An air cylinder that shuts a gripper jaw needs a fixed point under the gripper's top plate.

Sizes from the cylinder's pivot:
- The top plate's underside lies 82.5 mm above. Two 9 mm holes, 26 mm apart and centred over the pivot, are ready in it. Their M8 screws reach 19 mm below the plate.
- The cylinder's eye is 25 mm wide and turns on a 16 mm shoulder screw with an M12 thread, 18 mm long. The eye's middle runs 20 mm beside the anchor's middle.
- The push is 3,016 N, 10° off the horizontal, along the line of the two holes.

The cylinder swings by a few degrees. Cement dust. Each gripper has two; 600 a year.

The push lies almost along the two screws' line, so a plate standing in that line carries it on edge. It is cut by laser from 15 mm S235, 44 wide, with a rounded lower end about the pivot.

At the top plate the moment is 2,970 × 0.0825 = 245 N m. The section bears 245,000 / 4,840 = 51 MPa. The eye's offset of 20 mm also twists the plate, with about 23 MPa. Prying about the plate's edge, the outer screw is pulled with 245,000 × 35 / (35² + 9²) = 6.6 kN, well under an M8's preload.

The two M8 threads go into the top edge, 22 deep, with 3.5 mm of steel on either side. The pivot's M12 thread runs right through the 15 mm, so the shoulder screw seats fully, and its end stands out by 3.

The part in CadQuery (millimetres):

```python
"""Cylinder anchor, drawn lying flat: the pivot's axis is z, +y points up to the top plate, and the cylinder's eye stands against the face at z = 15."""

import math
import cadquery as cq

COARSE = {8: 1.25}
POINT_ANGLE = 140


def polar(r, angle):
    return r * math.cos(math.radians(angle)), r * math.sin(math.radians(angle))


ADAPTER_THICK = 10
TOP_PLATE = (430, 360, 20)
CEILING = -ADAPTER_THICK - TOP_PLATE[2]
JAW_AXIS = (180, -135)
JAW_PLATE = 15
LEVER_LENGTH = 80
LEVER_SHUT = 80
CYLINDER_OUT = 324
CYLINDER_TILT = 10
PIVOT_THREAD = 12  # ISO 7379
LEVER_TIP = tuple(a + b for a, b in zip(JAW_AXIS, polar(LEVER_LENGTH, LEVER_SHUT)))
ANCHOR_AT = tuple(a - b for a, b in zip(LEVER_TIP, polar(CYLINDER_OUT, CYLINDER_TILT)))
ANCHOR_WIDTH = 44
ANCHOR_SPOTS = [(13, 0), (-13, 0)]


def tapped(d, thread):
    """The solid that a tapped blind hole takes away, from the origin down -y."""
    pitch = COARSE[d]
    depth = thread + math.ceil(3 * pitch)
    core = round((d - pitch) * 10 + 0.01) / 10 / 2
    drill_point = core / math.tan(math.radians(POINT_ANGLE / 2))
    points = [(0, 0), (d / 2, 0), (d / 2, -thread), (core, -thread), (core, -depth), (0, -depth - drill_point)]
    return cq.Workplane("XY").polyline(points).close().revolve(360, (0, 0), (0, 1))


half, top = ANCHOR_WIDTH / 2, CEILING - ANCHOR_AT[1]

result = (
    cq.Workplane("XY")
    .polyline([(-half, top), (-half, -half), (half, -half), (half, top)])
    .close()
    .extrude(JAW_PLATE)
    .edges("|Z")
    .edges("<Y")
    .fillet(half - 1)
    .faces(">Z")
    .workplane(origin=(0, 0, JAW_PLATE))
    .hole(PIVOT_THREAD)
)

for x, y in ANCHOR_SPOTS:
    result = result.cut(tapped(8, 22).translate((x, top, JAW_PLATE / 2 + y)))
```
